- Seals a vacuum box against rough OSB sheets, and grips them.
- Datum: centre of the box's face, 420 × 200 mm.
- The face has 36 ports of 1.5 mm: nine columns 45 mm apart and four rows 46 mm apart, centred.
- Vacuum: 0.6 bar. Each pad must pull with at least 900 N.
- The pad should give about 6 mm when the sheet is drawn on, to follow chips and slight warp.
- A leak at one port must not spread to the next.
- It wears and must be cheap to replace.
- Wood dust. Up to 3,000 a year, in small lots.

Closed-cell foam seals in itself, so each port can have its own cell: a 24 mm hole round it. The pull is 36 × 452 mm² × 0.06 N/mm² = 976 N. Webs of 21 and 22 mm between the holes, and at least 18 mm at the rim, keep one cell's leak from the next.

That pull spreads over about 67,700 mm² of foam, or 14 kPa. The foam's grade must let it sink from 20 mm to about 14 at this pressure, which is still to be tested.

The outline matches the box at 420 × 200 mm, with 6 mm corner radii. Laser cutting from sheet needs no die, which suits small lots and spares. The pad is flat on both sides and is glued to the box.

The part in CadQuery (millimetres):

```python
"""Foam pad."""

import cadquery as cq


def grid_of(xs, ys):
    return tuple((x, y) for k, x in enumerate(xs) for y in (ys if k % 2 == 0 else ys[::-1]))


SUCTION_BOX = (420, 200, 74)
FOAM_T = 20
SUCTION_PORTS = grid_of(range(-180, 181, 45), (-69, -23, 23, 69))
FOAM_HOLE = 24

result = (
    cq.Workplane("XY")
    .rect(*SUCTION_BOX[:2])
    .extrude(FOAM_T)
    .edges("|Z")
    .fillet(6)
    .faces(">Z")
    .workplane(origin=(0, 0, FOAM_T))
    .pushPoints(SUCTION_PORTS)
    .hole(FOAM_HOLE)
)
```
